The last joint of a 210 kg robot ends in a reducer, and this part turns the reducer's output face into a standard tool face, ISO 9409-1-125-6-M10 (160 mm outside, 80 mm recess, six M10 on a 125 mm circle, one 10 mm pin hole), while it closes the grease room to IP67. The reducer's face is the datum: 152 mm across, with a 96 mm centring recess 3 mm deep, nine M8 threads 15 mm deep on a 120 mm circle in three groups of three at 15° spacing, an O-ring at 101 to 107 mm diameter, and a 15 mm shaft end that turns 1.5 mm below the face. It must carry 1,200 N m of bending at rest and 1,700 N m of twist at peak, in weld spatter; the yearly number is 4,000.

Two screw patterns must share nearly the same circle. The M8 groups sit at 60°, 180° and 300°, so the M10 tool threads go at 30°, 90° and so on, and the pin hole at 0°. About 4 mm of steel stays between a thread and the nearest counterbore.

The flange is 16 mm thick, which gives the tool screws 16 mm of thread. The M8 heads are sunk and bear on 7 mm. By friction they hold 9 × 24 kN × 0.15 × 0.06 m = 1,940 N m, against a peak of 1,700.

An 8 mm web stays closed behind the tool recess, so the O-ring is the only seal needed. A 2.5 mm spigot centres the flange in the reducer. Its middle is hollowed to 28 mm, because the turning shaft end would otherwise touch it.

C45 is forged to a disc, turned, drilled, tapped and reamed, then blackened.

The part in FreeCAD (millimetres):

```python
"""Tool flange."""

import math
import FreeCAD as App
import Part
from FreeCAD import Vector

SLIP = 0.04
CLEARANCE = {8: 9}
COUNTERBORE = {8: 14}


def polar(radius, angle):
    return radius * math.cos(math.radians(angle)), radius * math.sin(math.radians(angle))


def ring(radius, count, start=0):
    return [polar(radius, start + 360 * k / count) for k in range(count)]


def groups(radius, each, pitch):
    """Three groups of holes, one on each post of a reducer's carrier, between its cranks."""
    return [polar(radius, post + pitch * (k - (each - 1) / 2)) for post in (60, 180, 300) for k in range(each)]


CARRIER_M, CARRIER_SPOTS = 8, groups(60, 3, 15)
PILOT_D = 96
TOOL_FLANGE_T = 16
TOOL_D, TOOL_RECESS, TOOL_SPOTS, TOOL_PIN = 160, 80, ring(62.5, 6, 30), [(62.5, 0)]  # ISO 9409-1-125-6-M10


def lathe(profile):
    """A profile (r, z) revolved about the z axis."""
    points = [Vector(r, 0, z) for r, z in profile]
    face = Part.Face(Part.makePolygon(points + points[:1]))
    return face.revolve(Vector(0, 0, 0), Vector(0, 0, 1), 360)


def drill(spots, d, z0, z1):
    return [Part.makeCylinder(d / 2, z1 - z0, Vector(x, y, z0)) for x, y in spots]


def screw_holes(z, spots, m, depth, sunk):
    """Clearance holes under counterbores; the plane is where the heads bear."""
    return drill(spots, COUNTERBORE[m], z, z + sunk) + drill(spots, CLEARANCE[m], z - depth, z + sunk)


pilot_r = (PILOT_D - SLIP) / 2
tool_r = TOOL_D / 2
recess_r = TOOL_RECESS / 2

piece = lathe([
    (0, 0), (14, 0), (14, -2), (14.5, -2.5),
    (pilot_r - 0.5, -2.5), (pilot_r, -2), (pilot_r, 0),
    (tool_r - 0.5, 0), (tool_r, 0.5), (tool_r, TOOL_FLANGE_T - 0.5), (tool_r - 0.5, TOOL_FLANGE_T),
    (recess_r + 1, TOOL_FLANGE_T), (recess_r, TOOL_FLANGE_T - 1), (recess_r, 8), (0, 8),
])

cuts = [
    *screw_holes(7, CARRIER_SPOTS, CARRIER_M, 11, 9),
    *drill(TOOL_SPOTS, 10, -3, TOOL_FLANGE_T),  # tool threads
    *drill(TOOL_PIN, 10, -1, TOOL_FLANGE_T),  # pin hole
]

result = piece.cut(cuts)
Part.show(result)
```
